- The bearing of a folding boom that carries pressure tube to a moving carriage; it turns about an upright pin.
- Boom end: steel block 60 high, bored 32 H7 right through.
- Pin: stainless, 24.65 mm across. From the seat at its foot to the underside of its head is 64.3 mm.
- The boom's weight comes down on the seat.
- Sideways load: up to 2 kN at the worst pivot, if the boom's stay goes slack.
- Slow swinging all day, mist, little grease.
- Seats are welded and may lean by about 0.2 degrees.
- 72 a year.

Slow swinging with little grease against a stainless pin calls for bronze. Steel would gall, and a rolling bearing would rust and dent. Phosphor bronze bar, turned in one chucking, keeps bore, seat and shoulder true to each other.

A flange 44 mm across and 4 thick takes the boom's weight, so the block never rubs on the seat. With the 60 mm sleeve the bush is 64 high, which leaves 0.3 mm under the pin's head.

The sleeve is 32.09 mm for a press fit, with its last millimetre tapered to start it. Pressing closes the 25 mm bore by about 0.07, so some 0.28 mm of play remains on the pin. Over 64 mm that allows 0.25 degrees of lean. At 2 kN the pressure is 2,000 / (25 x 64) = 1.3 MPa, which is light for bronze.

The part in build123d (millimetres):

```python
"""Pivot bush."""

from build123d import *

KNUCKLE_H = 60
PIN_D = 25
BUSH_D = 32
BUSH_FLANGE = (44, 4)
BUSH_PRESS = 0.09


def turned(points, mode=Mode.ADD):
    """A profile of (radius, z) revolved about Z."""
    add(revolve(Plane.XZ * outline(points), Axis.Z, mode=Mode.PRIVATE), mode=mode)


def outline(points):
    """A polygon; a third number rounds that corner."""
    with BuildSketch() as sketch:
        with BuildLine():
            Polyline(*(p[:2] for p in points), close=True)
        make_face()
        for x, y, radius in (p for p in points if len(p) == 3):
            fillet(sketch.vertices().sort_by_distance((x, y, 0))[0], radius)
    return sketch.sketch


seat, flange, high = (BUSH_D + BUSH_PRESS) / 2, BUSH_FLANGE[1], BUSH_FLANGE[1] + KNUCKLE_H
with BuildPart() as bush:
    turned([(PIN_D / 2, 0), (BUSH_FLANGE[0] / 2, 0), (BUSH_FLANGE[0] / 2, flange), (seat, flange), (seat, high - 1), (seat - 0.5, high), (PIN_D / 2, high)])

result = bush.part
```
